At the heart of a small motor-driven gripper is a plate that joins the motor, its supports and the palms that carry the fingers. Positions are from the axis of the motor's M4 lead screw, which passes through the plate.

- Behind: a gearmotor held by two M1.6 screws, 4.5 mm above and below the axis.
- Behind: four standoffs, with M4 screws at the corners of a 16 mm square.
- Left and right: palms of 6 mm sheet, up to 6.3 mm thick, lying level. Each has a notch 6.4 mm wide that reaches from 8 to 13.5 mm off the axis and clasps this plate. In front of the plate, the palm reaches further in, to 2.8 mm off the axis.

Provide for two more palms, above and below, for a four-finger version. When the grip stalls, the motor pushes forward with 200 N and each palm pushes back with 100 N, 9 mm off the axis. With the jaws shut, each finger also puts a couple on its palm: 19 N outward at the fingertip and 19 N inward at the link that pulls the finger, 61 mm apart. The volume is 2,000 a year, too few to pay for a mould.

The palms' 6.4 mm notches settle the thickness: 6 mm acrylic sheet fits even at its thickest, and cement fills the play. Laser cutting needs no tooling, which suits 2,000 a year.

The plate is a 33 mm disc. Four slots, 6.4 mm wide, run in from the rim to 13.5 mm from the centre, where the palms' notches end. Palm and plate thus lock as a cross lap, and the cement doesn't have to locate them. Two slots stay free for the four-finger version. Palms like the present two don't fit there, though: the heads of the gearbox screws stand 1.3 mm proud of the plate's front, from 2.9 to 6.1 mm off the axis, just where the upper and lower palms would lie. Sinking the heads wouldn't be enough: 6 mm thick and 2.8 mm off the axis, the added palms would also run 0.2 mm or more into the corners of the present two. The palms' designer is therefore asked to start the front edges of the two added palms 7 mm off the axis instead of 2.8. That clears the heads by 0.9 mm, leaves them open to the screwdriver, and keeps 6.5 mm of each edge bearing on the plate. The plate serves both versions.

The centre hole and the four standoff holes are 4.3 mm. The two 1.8 mm gearbox holes are drilled in a jig, because small holes through 6 mm sheet come out tapered from the laser.

The weakest line runs up through the centre hole, the gearbox holes and two slots, and leaves about 19 mm of width. With the jaws shut, each palm bends the plate with 100 × 9 + 19 × 61 = 2,059 N mm, and the stress is 2,059 / (19 × 36 / 6) = 18 MPa, a quarter of acrylic's strength of about 70 MPa. But the screw keeps this load on without current, and acrylic can craze under a lasting stress above about 10 MPa, so the jaws must be backed off before the gripper is put away.

The model, in CadQuery:

```python
"""Round plate, drawn lying flat: z is the lead screw's axis and points forward from the rear face, and y points up."""

import cadquery as cq

GRID = 8
THICK = 6
DISC_D, NOTCH_R, DISC_HOLE = 33, 13.5, 4.3
LAP_PLAY = 0.4  # takes the thickest sheet; two-part acrylic cement fills the cross lap
N20_SCREWS = 9
N20_SCREW_HOLE = 1.8

result = (
    cq.Workplane("XY")
    .circle(DISC_D / 2)
    .circle(DISC_HOLE / 2)
    .extrude(THICK)
    .faces(">Z")
    .workplane(origin=(0, 0, 0))
    .polarArray(NOTCH_R + THICK / 2, 0, 360, 4)  # for two fingers, or four
    .rect(THICK, THICK + LAP_PLAY)
    .cutBlind(-THICK)
    .faces(">Z")
    .workplane(origin=(0, 0, 0))
    .rarray(2 * GRID, 2 * GRID, 2, 2)
    .hole(DISC_HOLE)
    .faces(">Z")
    .workplane(origin=(0, 0, 0))
    .pushPoints([(0, -N20_SCREWS / 2), (0, N20_SCREWS / 2)])
    .hole(N20_SCREW_HOLE)
)
```
